A parcel claw on a drone swings 11 degrees about a horizontal axis, and this piece is its shaft and lever in one. With the middle of the axis as datum, the carrier's upright flanges have inner faces 76.5 mm to either side, each with a 5 mm hole for a shoulder screw with M4 thread and a 1 mm washer inside; the carrier's floor is 7.5 mm below the axis. A link pulls on an M4 shoulder screw, parallel to the axis and 25 mm above its middle, and the flat claw bolts against a face 6 mm from the axis with M4 screws 36 and 52 mm to each side. A 50 N snag at the claw's foot, 130 mm down, puts 260 N on the link; 200 are needed a year, half for each side of the aircraft.

A pinned lever could work loose on the shaft, and the heat of welding would soften the metal, so I mill bar and lever from one piece of 6061. The lever stands in the middle, so both halves of the claw twist alike.

The bar is 150.5 mm long. With two 1 mm washers that leaves 0.5 mm of end play between the flanges. Its section is 12 mm wide, which puts the claw's face 6 mm from the axis, and 10 mm high. Swung by 11 degrees, its lower corner still passes 1.4 mm above the floor.

The lever is 8 mm thick and 12 mm wide. At its root 260 N x 20 mm gives 5.2 N m, or 27 MPa, which 6061 takes easily. Fillets of 6 mm ease the corners.

The ends are tapped M4, 10 mm deep, for the pivots. The link's hole and the four claw holes are tapped right through, so one bar, turned round, serves either side.

CAD program (build123d, mm):

```python
"""Claw bar. Turns about y between the tray's flanges. The link works on its middle, so both halves of the claw are held alike."""

from build123d import *

LEG_Y = 68
SOCKET_W = 22
TRAY_T = 2.5
TRAY_Y = LEG_Y + SOCKET_W / 2
PIVOT_Z = 261
M5_WASHER = (5.3, 10, 1)
END_PLAY = 0.5  # takes up the tray's bending tolerance
BAR_W, BAR_H, BAR_THREAD, BAR_DRILL = 12, 10, 10, 12  # the claw's bar
BAR_END = TRAY_Y - TRAY_T - M5_WASHER[2] - END_PLAY / 2
LEVER_T, LEVER_ROOT = 8, 6
CLAW_SCREWS = [-52, -36, 36, 52]
CRANK_Z = 286
CUT = Mode.SUBTRACT
FRONT = Rot(90, 0, 0)  # z to the nose, y up


def bar_outline():
    """The claw's bar and its lever, seen from the side."""
    with BuildSketch() as outline:
        Rectangle(2 * BAR_END, BAR_H)
        Rectangle(LEVER_T, CRANK_Z - PIVOT_Z + BAR_W / 2, align=(Align.CENTER, Align.MIN))
        fillet(outline.vertices().sort_by_distance((0, 0))[:2], LEVER_ROOT)
    return outline.sketch


outline = bar_outline()
with BuildPart() as bar:
    extrude(Plane.YZ * outline, BAR_W / 2, both=True)
    with Locations(*[Rot(a, 0, 0) * Pos(0, 0, BAR_END) for a in (90, -90)]):
        Hole(4 / 2, BAR_THREAD)  # M4
        Hole(3.3 / 2, BAR_DRILL)
    with Locations(Pos(0, 0, CRANK_Z - PIVOT_Z) * FRONT, *[Pos(0, y, 0) * Rot(0, 90, 0) for y in CLAW_SCREWS]):
        Cylinder(4 / 2, BAR_W, mode=CUT)  # M4

result = bar.part
```
